- Closes the front end of a greased tube on a track's side beam, guides the tension screw through it, and stops the screw's recoil.
- Datum: the screw's axis, 40 mm above the flat top of the side beam.
- The greased tube is 80 mm square with 6 mm walls, centred on the datum; it stands on the beam and ends square.
- The screw's journal, 38 mm in diameter, slides through by 30 mm when a stone enters the track. It needs about 1 mm of play.
- Behind the journal is a 44 mm collar. At the end of the stroke it strikes this part from inside the tube, with 30 kN to be allowed for.
- Free length ahead of the tube's end: 15 mm, as a spring must be laid in there.
- The track's horns pass 76 mm above the datum and may sag 30 mm.
- Beam and tube are S355. 300 needed yearly.

The collar pushes this plate off the tube, so it needs bending strength and a good weld all round. It is laser-cut from 12 mm S355, which leaves 3 mm of the free length, and tumbled.

The hole is 39 mm, 1 mm over the journal. The 44 mm collar then meets a ring of 326 mm², and 30 kN presses on it with 92 MPa. Reckoned as plain radial strips from the collar to the tube's wall, the plate sees less than 200 MPa.

At 92 x 86 mm it stands out 6 mm beyond the tube at both sides and the top, as a land for the fillet weld. Its lower edge is flush with the tube and rests on the beam, where it is welded as well. So the hole lies 3 mm below the plate's middle.

The model, in CadQuery:

```python
"""Bulkhead. It stands on the side beam, and leaves a land for the weld round the guide tube."""

import cadquery as cq

BEAM = 80
CAP_R = 6
BULKHEAD_W, BULKHEAD_H, BULKHEAD_T, BULKHEAD_HOLE = 92, 86, 12, 39  # the screw's journal slides in the hole

result = (
    cq.Workplane("XY")
    .box(BULKHEAD_W, BULKHEAD_H, BULKHEAD_T)
    .edges("|Z")
    .fillet(CAP_R)
    .cut(
        cq.Workplane("XY")
        .center(0, (BEAM - BULKHEAD_H) / 2)
        .circle(BULKHEAD_HOLE / 2)
        .extrude(BULKHEAD_T, both=True)
    )
)
```
